On the right of a robot's head a warning lamp looks out through the orange shell. The shell also has to hang from the tower near the same place, and one part should do both. Right is as seen from in front of the robot. x is measured to the right of the middle, y ahead of the axle, z above ground.

- Shell: formed ASA, 3 mm, inner face at about x = 227, with a 71 × 19 mm round-ended slot at y = 45, z = 1,139.
- Lamp: 70 × 18 × 10 mm, lying along y, seat at x = 222, two 2.2 mm tapping screws 60 apart.
- Foam gasket behind the lamp: 44 × 16 × 3 mm. The lead's plug needs 10 mm.
- Head plate: top at z = 1,145, edge at x = 199, M5 thread at x = 190, y = 84.
- Load: 100 N down from the hanging shell.
- Rain and sun outside.
- 24 a year.

The lamp's seat and the hanging point are only 39 mm apart along the shell, so one pad serves both. It is 104 × 30 mm and is bonded to the shell's inside, whose shape it follows.

The lamp sits in a pocket with 0.5 mm all round. Behind it the gasket lies in a recess 2 mm deep, so the lamp squeezes 3 mm of foam by a third and shuts the 10 mm lead hole against rain. Two 1.7 mm pilot holes take the screws.

From the pad a lug 24 mm wide and 8 mm thick reaches in over the head plate and rests on it, with a 5.5 mm hole for the M5 screw. The shell pulls 28 mm outboard of the plate's edge: 100 N × 28 mm over 256 mm³ is 11 MPa, about a quarter of what PA12 bears.

Pocket, lug and fitted back in one piece call for sintering, and 24 a year justify no mould.

CAD program (build123d, mm):

```python
"""Right strobe holder, right as seen from in front of the robot. The program's x runs to the left, so the part lies at negative x."""

import math
from functools import cache
from build123d import *

WALL = 3  # thermoformed ASA, after drawing
BOND = 0.15  # glue line
BLEND = 5  # creases are rounded so far to each side
WAIST_Z = 385
LIP_Z = 1120
BAND_Z = (1166, 1247)
HEAD_Y = -100  # upright axis of neck, lip, band and brow
BAND_R = 225
FLANK_X, LEAN = 240, 0.05  # half width at the waist joint; the tower leans in
SLANT = 0.305  # the navy strips lean back
CHEEK_BEVEL = 2.5  # run of the bevel along the orange edge, for each millimetre of its depth
SIDE_STROBE = (45, 1139)  # (y, z)
STROBE = (70, 18, 10)  # four-lamp LED bar
FRONT_ROWS = ((355, 331, (193, 273), (267, 150)), (615, 294, (207, 210), (251, 71)), (645, 277, (209, 203), (249, 62)),
              (1000, 208, (227, 118), (234, -47)), (1090, 240, (226, 147), (238, -130)), (1300, 314, (223, 215), (238, -130)))


def cheek_y(z):
    return 186 - SLANT * (z - WAIST_Z)


CHEEK_EDGE = ((-400, 300), (cheek_y(300), 300), (cheek_y(LIP_Z), LIP_Z, 65), (-400, LIP_Z))
LUG_T = 8
LUG_W = 24
GASKET = (44, 16, 3)
GASKET_SEAT = 2
SIDE_STROBE_X = 222  # its seat
STROBE_HOLES = 60
LEAD_HOLE = 10
CLEAR = {3: 3.4, 4: 4.5, 5: 5.5, 6: 6.6, 8: 9}  # clearance holes
HEAVY = 7.94
CHEEK_TOP = (190, 84)
HEAD_Z = 1137
HEAD_TOP = HEAD_Z + HEAVY
BEHIND = WALL + BOND
AHEAD = (0, 1, 0)
LEFT = (1, 0, 0)


def outline(points):
    """A face in XY through (u, v) or (u, v, corner radius)."""
    face = Face(Wire.make_polygon([p[:2] for p in points]))
    for u, v, *r in points:
        if r and r[0] > 0:
            face = face.fillet_2d(r[0], [face.vertices().sort_by_distance((u, v, 0))[0]])
    return face if face.normal_at().Z > 0 else -face


def grown(points, by):
    """The corners of an anticlockwise outline, moved outward."""
    out = []
    for a, p, b in zip((points[-1], *points), points, (*points[1:], points[0])):
        into, away = (Vector(*p[:2]) - Vector(*a[:2])).normalized(), (Vector(*b[:2]) - Vector(*p[:2])).normalized()
        q = Vector(*p[:2]) + Vector(into.Y + away.Y, -into.X - away.X) * (by / (1 + into.dot(away)))
        out.append((q.X, q.Y, *(max(r + math.copysign(1, into.cross(away).Z) * by, 0.5) for r in p[2:])))
    return out


def ramp(points, plane, slope, heights):
    """A drafted pad or pocket: the outline lies in the plane and grows by slope for each millimetre above it."""
    return Solid.make_loft([plane.offset(h) * outline(grown(points, h * slope)).outer_wire() for h in heights], True)


def block(x, y, z):
    """A box between three pairs of limits."""
    return Solid.make_box(x[1] - x[0], y[1] - y[0], z[1] - z[0], Plane((x[0], y[0], z[0])))


def stretch(points, steps=None):
    """A line, an arc through three points, or a spline through more."""
    if len(points) > 3:
        return Edge.make_spline(points, parameters=[step / steps[-1] for step in steps])
    flat = len(points) == 2 or (points[1] - points[0]).cross((points[2] - points[0]).normalized()).length < 0.02
    return Edge.make_line(points[0], points[-1]) if flat else Edge.make_three_point_arc(*points)


def heading(points, k):
    return ((points[min(k + 1, len(points) - 1)] - points[k]).normalized() if k + 1 < len(points) else Vector()) + ((points[k] - points[k - 1]).normalized() if k else Vector())


def sunk(normals, depth):
    """The shortest move that takes a point that deep under each of the faces that meet in it."""
    rows = [sum((n * n.dot(e) for n in normals), e * 0.004) for e in (Vector(1, 0, 0), Vector(0, 1, 0), Vector(0, 0, 1))]
    push, volume = sum(normals, Vector()) * -depth, rows[0].dot(rows[1].cross(rows[2]))
    return Vector(*(push.dot(rows[(k + 1) % 3].cross(rows[(k + 2) % 3])) / volume for k in range(3)))


def round_corners(ring):
    """A ring with a short arc at each crease between its stretches."""
    edges = [stretch(run) for run in ring]
    ends = [(edge @ (BLEND / edge.length * (k > 0)), edge @ (1 - BLEND / edge.length * (k < len(ring) - 1))) for k, edge in enumerate(edges)]
    out = [[ends[0][0], edges[0] @ 0.5, ends[0][1]]]
    for k in range(1, len(ring)):
        a, b, cos = ends[k - 1][1], ends[k][0], math.cos(math.radians((edges[k - 1] % 1).get_angle(edges[k] % 0) / 2))
        out += [[a, ring[k][0] + ((a + b) / 2 - ring[k][0]) * (cos / (1 + cos)), b], [b, edges[k] @ 0.5, ends[k][1]]]
    return out


def round_ridges(rings):
    """Three close rings in place of each one at which the skin turns sharply."""
    mix = lambda a, b, t: [[p + (q - p) * t for p, q in zip(*runs)] for runs in zip(a, b)]
    flat = lambda ring: [p for run in ring for p in run]
    out = [rings[0]]
    for low, ring, high in zip(rings, rings[1:], rings[2:]):
        if max((q - p).get_angle(r - q) for p, q, r in zip(*map(flat, (low, ring, high)))) < 25:
            out.append(ring)
            continue
        a, b = (mix(ring, other, min(BLEND * len(flat(ring)) / sum((p - q).length for p, q in zip(flat(ring), flat(other))), 0.3)) for other in (low, high))
        out += [a, mix(mix(a, b, 0.5), ring, 0.32), b]
    return [*out, rings[-1]]


def blended(rings, depth):
    """A lofted body with round creases. Far under the skin they are left sharp."""
    return lofted(round_ridges([*map(round_corners, rings)]) if depth < BLEND else rings, depth)


def lofted(rings, depth=0, smooth=False, overhang=-1):
    """A solid through rings of stretches, which run anticlockwise and rise; with a depth, what lies that far under its skin."""
    steps = [[sum((p - q).length for ring in rings for p, q in zip(ring[s][:k], ring[s][1:])) for k in range(len(run))] for s, run in enumerate(rings[0])]
    if depth:
        moved = []
        for i, ring in enumerate(rings):
            normals = {}
            for s, run in enumerate(ring):
                edge = stretch(run, steps[s])
                for k, p in enumerate(run):
                    along = edge % 0 if k == 0 else edge % 1 if k == len(run) - 1 else heading(run, k)
                    column = [r[s][k] for r in rings]
                    ups = [heading(column, i)] if smooth else [column[j + 1] - column[j] for j in (i - 1, i) if 0 <= j < len(rings) - 1]
                    normals.setdefault(tuple(p), []).extend(n for up in ups if (n := along.cross(up).normalized()).Z > overhang)
            runs = [[p + sunk(normals[tuple(p)], depth) for p in run] for run in ring]
            level = sum(p.Z for run in runs for p in run) / sum(map(len, runs))
            moved.append([[Vector(p.X, p.Y, level) for p in run] for run in runs] if i in (0, len(rings) - 1) else runs)
        rings = moved
    shut = lambda ring: [] if (ring[0][0] - ring[-1][-1]).length < 1e-6 else [Edge.make_line(ring[-1][-1], ring[0][0])]
    return Solid.make_loft([Wire([*map(stretch, ring, steps), *shut(ring)]) for ring in rings], not smooth)


def plan_ring(z, middle, *creases):
    """One row as a ring: an arc across the centre line, and the stretches that follow on each side."""
    way = math.copysign(1, middle)
    right = []
    for a, b in zip(creases, creases[1:]):
        p, q = Vector(*a[:2], z), Vector(*b[:2], z)
        right.append([p, (p + q) / 2 + (q - p).normalized().cross(Vector(0, 0, -way)) * sum(b[2:]), q])
    left = [[Vector(-p.X, p.Y, z) for p in run[::-1]] for run in right[::-1]]
    ring = [*left, [left[-1][-1], Vector(0, middle, z), right[0][0]], *right]
    return ring if way < 0 else [run[::-1] for run in ring[::-1]]


@cache
def rows_body(rows, depth):
    return blended([plan_ring(*row) for row in rows], depth)


def flank_plane(out=0.0, lean=LEAN):
    """The leaning side of the tower, with y and z as its own axes."""
    return Plane((FLANK_X + lean * WAIST_Z + out, 0, 0), (0, 1, 0), (1, 0, lean))


def on_plane(points, lean=LEAN):
    return [(y, z * math.hypot(1, lean), *r) for y, z, *r in points]


@cache
def cheek_body(depth):
    """The front body with the bevel along its rear edge and the recess that the text band runs out in."""
    lean = 0.024
    bevel = ramp(on_plane(CHEEK_EDGE, lean), flank_plane(-3 - depth * math.hypot(1, 1 / CHEEK_BEVEL), lean), CHEEK_BEVEL, (-9, 40))
    low, high = BAND_Z[0] - 5, BAND_Z[1] + 5
    steep, gentle = depth * 0.41, depth * 0.14  # how far the foot of a slope moves under the skin
    floor = ((-200, low - steep), (-72, low - steep), (-20, low - gentle), (104 + gentle, low - gentle), (132 + gentle, high + gentle), (HEAD_Y, high + steep), (-200, high + steep))
    spread = ((0, -17), (-4, -17), (8, -62), (46, -62), (68, 75), (0, 17), (0, 17))
    rim = [(y + u, z + v) for (y, z), (u, v) in zip(floor, spread)]
    recess = Solid.make_loft([Plane.YZ.offset(x - depth) * outline(p).outer_wire() for x, p in ((BAND_R, floor), (BAND_R + 17, rim))], True)
    rows = tuple((*row, (120, row[3][1] - 40)) for row in FRONT_ROWS)
    return rows_body(rows, depth).cut(bevel).cut(recess)


def pane(size, radius, at=(0, 0)):
    """A rectangle with round corners about a point."""
    return outline([(at[0] + u * size[0] / 2, at[1] + v * size[1] / 2, radius) for u, v in ((-1, -1), (1, -1), (1, 1), (-1, 1))])


def pair(x, *rest):
    """A point and its twin on the other side."""
    return [(x, *rest), (-x, *rest)]


def holes(d, spots):
    """Through holes along z in the part that is being built."""
    with Locations(*spots):
        Cylinder(d / 2, 100, mode=Mode.SUBTRACT)


def facing(point, way, across=None):
    """A place whose z points that way."""
    return Plane(origin=point, x_dir=across, z_dir=way).location


def rod(place, d, start, end):
    """A cylinder along the z of a place."""
    return Solid.make_cylinder(d / 2, end - start, Plane(place).offset(start))


def bar(place, size, radius, start, end):
    """A pad with round corners along the z of a place."""
    return Solid.extrude(Plane(place).offset(start) * pane(size, radius), Plane(place).z_dir * (end - start))


def strobe_seat(place):
    """Cuts the pocket, the gasket's seat, the two pilot holes and the lead's hole for a lamp bar."""
    add([bar(place, (STROBE[0] + 1, STROBE[1] + 1), 9.4, 0, 25), bar(place, (GASKET[0] + 1, GASKET[1] + 1), 3, -GASKET_SEAT, 1)], mode=Mode.SUBTRACT)
    add([rod(place, LEAD_HOLE, -20, 1), *(rod(place * Pos(x, 0), 1.7, -9, 1) for x, _ in pair(STROBE_HOLES / 2, 0))], mode=Mode.SUBTRACT)


SIDE_LAMP = facing((SIDE_STROBE_X, *SIDE_STROBE), LEFT, AHEAD)


@cache
def make_left_strobe_holder():
    """Behind the cheek's lamp; its lug holds the orange surround to the head plate."""
    x, y = CHEEK_TOP
    with BuildPart() as part:
        add(bar(SIDE_LAMP, (STROBE[0] + 34, STROBE[1] + 12), 4, -8, 20))
        add(block((x - 10, SIDE_STROBE_X), (y - LUG_W / 2, y + LUG_W / 2), (HEAD_TOP, HEAD_TOP + LUG_T)))
        add(cheek_body(BEHIND), mode=Mode.INTERSECT)
        strobe_seat(SIDE_LAMP)
        holes(CLEAR[5], [(x, y, HEAD_TOP)])
    return part.part


result = mirror(make_left_strobe_holder(), Plane.YZ)
```
